At the top of each handrail post, a swing arm sets how far the rail stands in. The post head is the arm's pivot.

- Below: stainless tube, 32 mm outside, 28 mm bore.
- Round it: the arm's eye, bore 25 mm, height 35 mm, which must turn freely.
- On top: a retaining ring held by an M6 screw that reaches 12 mm in.
- From the side: an M8 thumb screw in the eye, pointing at the axis at half the eye's height. It travels with the arm.
- The arm may swing 60 degrees and must then meet a stop. The thumb screw must also be able to lock it halfway.
- The arm brings 740 N down, 140 mm from the axis.
- Often disinfected. Quantity: 240 a year.

The thumb screw is already there, so I made it the stop as well. I cut a track in the journal for its tip, 8.6 mm high and 1.5 mm deep. Its ends limit the swing to 60 degrees while the tip stands on the track's floor. A hole of 8.2 mm, 4.5 mm deep, in the track's middle locks the arm halfway.

Alone, that stop can't be relied on. Half a turn out from the floor, the thumb screw lets the arm swing about 70 degrees, and after 1.46 / 1.25 = 1.2 turns its tip has left the track. Unlocking the arm takes 2.8 turns, and nothing tells the hand where to end. So the head has a slot opposite the track, at the same height and 3 mm deep, cut by a 7 mm end mill that points at the axis and swings through 55 degrees. An M6 x 10 set screw, fixed with threadlocker in the eye opposite the thumb screw, runs in it and stops the arm at 60 degrees, however far the thumb screw is out: its play of 0.5 mm at each end of the slot adds 2.4 degrees, and 55 + 2 x 2.4 is about 60. The eye's designer is asked for the M6 thread, right through the wall at half the eye's height. Flush with the eye, which is 40 mm across, the set screw ends 0.5 mm short of the slot's floor.

The head is turned from 304, to weld to the stainless post and stay bare. A 16 mm keyseat cutter makes the track. The spigot, 27.7 x 12 mm, centres the head in the tube, and a 32 mm shoulder carries the eye.

The journal is 24.92 mm in diameter. At its root, 104,000 / 1,519 = 68 MPa. It is 35.4 mm long, so the ring on top seats on the journal and leaves the eye 0.4 mm of play. The M6 thread is 14 mm deep.

The part in build123d (millimetres):

```python
"""Post head. z runs up its axis from the end of the tube.
The tables also hold the product's other turned pieces, whose sizes and comments don't concern this one."""

import math
from build123d import *

def sin(a): return math.sin(math.radians(a))
def cos(a): return math.cos(math.radians(a))
def tan(a): return math.tan(math.radians(a))


NX = (-1, 0, 0)
SIDES = (-1, 1)
FIT, PLAY = 0.04, 0.08                               # grip of a press fit; play of a pin, half of which its bush loses when pressed in


def hole(at, along, d, depth, **more):
    """A hole from a face. more: tap and tap_depth (d is then the thread), pitch, countersink, ream."""
    return dict(at=at, along=along, d=d, depth=depth, **more)


TUBE = 60
MAST_SLEEVE = (20, 3.5)
LUG_T = 8
LUG_BUSH_D = 16
CLEVIS_PIN = 12
HUB_D, HUB_L, BUSH_D, BUSH_L, BUSH_FLANGE, PIN_D = 24.9, 47, 19, 16, 3, 16
NOSE_BUSH_D, NOSE_BUSH_L, NOSE_PIN_D = 18, 33, 14
PIN_SHORT = 0.2                                      # at each end, so that the screws always draw the cheeks tight
HANG_W = 40
HANG_END = -178
GUARD_NOTCH = 16
BAR_Z, BAR_D, EYE_X, EYE_T = -200, 25, 250, 8        # the bar is solid
BOSS_D, BOSS_H, BOSS_ROUND = 40, 38, 4
BOSS_LOW, BOSS_TOP = BAR_Z - BOSS_H / 2, BAR_Z + BOSS_H / 2
ANCHOR_LOW = HANG_END + GUARD_NOTCH
STEM_BUSH, TOP_BUSH, TOP_BUSH_Z = (25, 28, 15), (16, 18, 15), -113   # bore, outside, length
STEM_NECK, STEM_ROOT, STEM_LIFT, STEM_TOP, STEM_THREAD = 31, 1, 0.5, -57, (12, 21)   # the neck stops the empty bar's rise
BAR_END, BAR_START, BAR_SPIGOT = EYE_X - EYE_T / 2, 12, EYE_T - 0.2
EYE_SEAT = 15
POST_D = 40
POST_WALL = 2
COLLAR_Z = 710
COLLAR_TOP = 760
COLLAR_D = 48
COLLAR_LAP = 6
POST_BORE = POST_D - 2 * POST_WALL
INNER_D = 32
INNER_WALL = 2
INNER_TOP = 1019
LINER_L, LINER_FLANGE, GUIDE_L = 48, 2, 24
EYE_D, EYE_H, JOURNAL_D, SHOULDER, RING_H, RING_STEP = 40, 35, 25, 3, 6, (28, 3)
JOURNAL_L, ARM_Z = EYE_H + 0.4, INNER_TOP + SHOULDER
ARM_RANGE = (10, 70)
TRACK_R = 11
TRACK_W = 8.6
TRACK_CUTTER = 16
TRACK_Z, TRACK_ARC = SHOULDER + EYE_H / 2, (ARM_RANGE[1] - ARM_RANGE[0]) / 2 + 6.5
JOURNAL_R = (JOURNAL_D - PLAY) / 2
LOCK_D, LOCK_DEPTH = 8.2, 4.5                        # the hole in which the thumb screw locks the arm halfway; its depth counts from the journal's surface
HEAD_LOCKS = [hole((JOURNAL_R, 0, TRACK_Z), NX, LOCK_D, LOCK_DEPTH, point=True)]
SWING_SLOT, SWING_ARC = (7, 3), 55                   # opposite the track, for the set screw that stops the arm: width and depth; the angle through which the end mill swings
SWING_ENDS = [hole((-JOURNAL_R * cos(a), -JOURNAL_R * sin(a), TRACK_Z), (cos(a), sin(a), 0), *SWING_SLOT) for a in (-SWING_ARC / 2, SWING_ARC / 2)]
GRIP_Z = 1114
STUB_D = 28
STUB_RISE = GRIP_Z - ARM_Z - EYE_H                   # from the stub's shoulder to the rail's axis
ROLLER_D = 46
ROLLER_HALF = 240
BEARING = (15, 35, 11)
HUB_FLANGE = 3
ROLLER_HUB_L = 28
ROLLER_SEAT, SHAFT_SEAT = (41, 26), BEARING[0] - 0.02   # bored for the hubs; the standing inner rings slide on
BEARING_X = ROLLER_HALF + HUB_FLANGE                 # outer face of each bearing
FLOAT = {-1: 0, 1: 1.5}                              # the left bearing locates each roller, the right one may slide so far each way
SHAFT_D = 18
SHAFT_HALF = 276.5
BUTTON = (14, 2, 24, 3.5)
WHEEL_W = 36
AXLE_D = 12
FLY_D, FLY_X, FLY_HUB, SMALL_D, BIG_D, PULLEY_X = 100, (-208, -180), (33, 13), 20, 88, (-236, -214)
M = {6: (14, 18), 8: (16, 20), 10: (18, 23)}         # blind threads: depth of thread and of the drilled hole
TURNED = {
    "mast_sleeve": ([(MAST_SLEEVE[0], 0, 2), (MAST_SLEEVE[0], TUBE, 2)], [(MAST_SLEEVE[0] - 2 * MAST_SLEEVE[1], z) for z in (0, TUBE)]),   # the weld fills the chamfers flush, and the washers bear on it
    "boom_hub": ([(HUB_D, 0, 0.5), (HUB_D, HUB_L, 0.5)], [(BUSH_D, 0, 0.5), (BUSH_D, HUB_L, 0.5)]),
    "boom_bush": ([(25, 0, 0.3), (25, BUSH_FLANGE), (BUSH_D + FIT, BUSH_FLANGE), (BUSH_D + FIT, BUSH_FLANGE + BUSH_L, 0.4)], [(PIN_D, 0, 0.4), (PIN_D, BUSH_FLANGE + BUSH_L, 0.4)]),
    "boom_pin": ([(PIN_D - PLAY, PIN_SHORT, 0.8), (PIN_D - PLAY, TUBE - PIN_SHORT, 0.8)], []),
    "nose_bush": ([(NOSE_BUSH_D + FIT, 0, 0.5), (NOSE_BUSH_D + FIT, NOSE_BUSH_L, 0.5)], [(NOSE_PIN_D, 0, 0.4), (NOSE_PIN_D, NOSE_BUSH_L, 0.4)]),
    "nose_pin": ([(NOSE_PIN_D - PLAY, PIN_SHORT, 0.6), (NOSE_PIN_D - PLAY, HANG_W - PIN_SHORT, 0.6)], []),
    "lug_bush": ([(LUG_BUSH_D + FIT, 0, 0.4), (LUG_BUSH_D + FIT, LUG_T, 0.4)], [(CLEVIS_PIN + PLAY, 0, 0.3), (CLEVIS_PIN + PLAY, LUG_T, 0.3)]),
    "spreader_boss": ([(BOSS_D, BOSS_LOW, BOSS_ROUND), (BOSS_D, BOSS_TOP, BOSS_ROUND), (STEM_NECK, BOSS_TOP), (STEM_NECK, ANCHOR_LOW - STEM_LIFT),
                       (STEM_BUSH[0] - PLAY, ANCHOR_LOW - STEM_LIFT, STEM_ROOT), (STEM_BUSH[0] - PLAY, TOP_BUSH_Z - 3, 1.5), (TOP_BUSH[0] - PLAY, TOP_BUSH_Z - 3, STEM_ROOT),
                       (TOP_BUSH[0] - PLAY, TOP_BUSH_Z + TOP_BUSH[2], 0.5), (STEM_THREAD[0], TOP_BUSH_Z + TOP_BUSH[2]), (STEM_THREAD[0], STEM_TOP, 1.2)], []),
    "spreader_arm": ([(BAR_D, BAR_START), (BAR_D, BAR_END), (EYE_SEAT - 0.3, BAR_END), (EYE_SEAT - 0.3, BAR_END + BAR_SPIGOT, 0.4)], []),
    "collar": ([(COLLAR_D, -COLLAR_LAP, 1), (COLLAR_D, COLLAR_TOP - COLLAR_Z, 1)], [(POST_D + 0.3, -COLLAR_LAP, 0.5), (POST_D + 0.3, 0), (POST_BORE, 0), (POST_BORE, COLLAR_TOP - COLLAR_Z, 0.5)]),
    "liner": ([(POST_BORE + 0.08, 0, 0.5), (POST_BORE + 0.08, LINER_L), (42, LINER_L), (42, LINER_L + LINER_FLANGE, 0.5)], [(INNER_D + 0.3, 0), (INNER_D + 0.3, LINER_L + LINER_FLANGE, 0.5)]),
    "post_guide": ([(POST_BORE - 0.4, 0, 0.5), (POST_BORE - 0.4, GUIDE_L)], [(INNER_D - 0.08, 0), (INNER_D - 0.08, GUIDE_L, 0.4)]),
    "post_head": ([(INNER_D - 2 * INNER_WALL - 0.3, -12, 1), (INNER_D - 2 * INNER_WALL - 0.3, 0), (INNER_D, 0), (INNER_D, SHOULDER), (JOURNAL_D - PLAY, SHOULDER), (JOURNAL_D - PLAY, SHOULDER + JOURNAL_L, 0.8)], []),
    "rail_stub": ([(STUB_D, -STUB_RISE + 7), (STUB_D, 0), (JOURNAL_D - PLAY, 0), (JOURNAL_D - PLAY, JOURNAL_L, 0.8)], []),
    "arm_eye": ([(EYE_D, 0, 1), (EYE_D, EYE_H, 1)], [(JOURNAL_D, 0, 0.5), (JOURNAL_D, EYE_H, 0.5)]),
    "end_ring": ([(INNER_D, 0, 0.4), (INNER_D, RING_H), (RING_STEP[0], RING_H), (RING_STEP[0], RING_H + RING_STEP[1], 0.5)], [(6.6, 0), (6.6, 4), (12, 4), (12, RING_H + RING_STEP[1])]),
    "roller_hub": ([(ROLLER_SEAT[0] + 0.1, 0, 1), (ROLLER_SEAT[0] + 0.1, ROLLER_HUB_L - HUB_FLANGE), (ROLLER_D - 1, ROLLER_HUB_L - HUB_FLANGE), (ROLLER_D - 1, ROLLER_HUB_L, 0.5)],
                   [(29, 0), (29, ROLLER_HUB_L - BEARING[2]), (BEARING[1] - 2 * FIT, ROLLER_HUB_L - BEARING[2]), (BEARING[1] - 2 * FIT, ROLLER_HUB_L, 0.5)]),
    "wheel_axle": ([(AXLE_D - 0.2, 0, 0.3), (AXLE_D - 0.2, WHEEL_W + 1, 0.3)], [(8.5, 0), (8.5, WHEEL_W + 1)]),
    "strip_button": ([(BUTTON[0], 0), (BUTTON[0], BUTTON[1]), (BUTTON[2], BUTTON[1]), (BUTTON[2], BUTTON[1] + BUTTON[3], 0.8)], [(4.2, 0), (4.2, BUTTON[1] + BUTTON[3] - 1.9), (8, BUTTON[1] + BUTTON[3])]),
    "flywheel": ([(SMALL_D, PULLEY_X[0], 0.5), (SMALL_D, FLY_X[0]), (FLY_D, FLY_X[0], 1), (FLY_D, FLY_X[1], 1), (FLY_HUB[0], FLY_X[1]), (FLY_HUB[0], FLY_X[1] + FLY_HUB[1], 1)], []),
    "roller_pulley": ([(BIG_D, PULLEY_X[0], 0.6), (BIG_D, PULLEY_X[1], 0.6)], [(ROLLER_D - 0.1, PULLEY_X[0], 0.8), (ROLLER_D - 0.1, PULLEY_X[1], 0.8)]),
}
SHAFT_ENDS = {s: [(SHAFT_D, s * (BEARING_X - BEARING[2] - FLOAT[s])), (SHAFT_SEAT, s * (BEARING_X - BEARING[2] - FLOAT[s])), (SHAFT_SEAT, s * SHAFT_HALF, 0.8)] for s in SIDES}
TURNED["shaft"] = (SHAFT_ENDS[-1][::-1] + SHAFT_ENDS[1], [])
END_THREADS = {                                      # thread, z of its mouth, way in
    "boom_pin": [(10, PIN_SHORT, 1), (10, TUBE - PIN_SHORT, -1)], "nose_pin": [(6, PIN_SHORT, 1), (6, HANG_W - PIN_SHORT, -1)], "spreader_arm": [(10, BAR_END + BAR_SPIGOT, -1)],
    "post_head": [(6, SHOULDER + JOURNAL_L, -1)], "rail_stub": [(6, JOURNAL_L, -1)]}
LOW = (Align.CENTER, Align.CENTER, Align.MIN)
CUT = Mode.SUBTRACT


def peg(at, along, d, length, mode=Mode.ADD):
    with Locations(Plane(at, z_dir=along)):
        Cylinder(d / 2, length, align=LOW, mode=mode)


def lathe(points, mode=Mode.ADD):
    """Revolves (radius, z) points about z."""
    with BuildSketch(Plane.XZ) as profile:
        Polygon(*points, align=None)
    revolve(profile.sketch, Axis.Z, mode=mode)


def tap_drill(d, pitch=None):
    return round(d - (pitch or {3: 0.5, 4: 0.7, 5: 0.8, 6: 1, 8: 1.2, 10: 1.5}[d]), 2)


def drilled(holes):
    for h in holes:
        at, way = Vector(h["at"]), Vector(h["along"])
        d = tap_drill(h["d"], h.get("pitch")) if "tap" in h else h["d"]
        peg(at - way * 0.5, way, d, h["depth"] + 0.5 + 0.01 * (not h.get("point")), CUT)
        if "tap" in h:
            peg(at - way * 0.5, way, h["d"], h["tap_depth"] + 0.5, CUT)
        if h.get("point"):
            with Locations(Plane(at + way * h["depth"], z_dir=way)):
                Cone(d / 2, 0, d / 2 / tan(59), align=LOW, mode=CUT)
        if "countersink" in h:
            with Locations(Plane(at, z_dir=way)):
                Cone(h["countersink"] / 2, 0, h["countersink"] / 2, align=LOW, mode=CUT)


def contour(steps, inside=False):
    """(diameter, z, chamfer) steps as (radius, z) points."""
    line = [(p[0] / 2, p[1]) for p in steps]
    out = 1 if inside else -1
    line = [(line[0][0] + out, line[0][1]), *line, (line[-1][0] + out, line[-1][1])]
    points = []
    for k, step in enumerate(steps, 1):
        if len(step) < 3:
            points.append(line[k])
            continue
        for near in (line[k - 1], line[k + 1]):
            way = (Vector(*near) - Vector(*line[k])).normalized() * step[2]
            points.append((round(line[k][0] + way.X, 4), round(line[k][1] + way.Y, 4)))
    return points


def turned(name):
    outside, bore = TURNED[name]
    outer = contour(outside)
    lathe(outer + (contour(bore, True) if bore else [(0, outer[0][1]), (0, outer[-1][1])])[::-1])
    drilled([hole((0, 0, z), (0, 0, way), d, M[d][1], tap=d, tap_depth=M[d][0], point=True) for d, z, way in END_THREADS.get(name, [])])


with BuildPart() as p:
    turned("post_head")
    with BuildSketch(Plane.XY.offset(TRACK_Z)):
        SlotArc(Edge.make_circle(TRACK_R + TRACK_CUTTER / 2, start_angle=-TRACK_ARC, end_angle=TRACK_ARC), TRACK_CUTTER)
    extrude(amount=TRACK_W / 2, both=True, mode=CUT)
    with BuildSketch(Plane.XZ, mode=Mode.PRIVATE) as slot:
        with Locations((-JOURNAL_R, TRACK_Z)):
            Rectangle(2 * SWING_SLOT[1], SWING_SLOT[0])
    revolve(slot.sketch.rotate(Axis.Z, -SWING_ARC / 2), Axis.Z, SWING_ARC, mode=CUT)
    drilled(HEAD_LOCKS + SWING_ENDS)

result = p.part
```
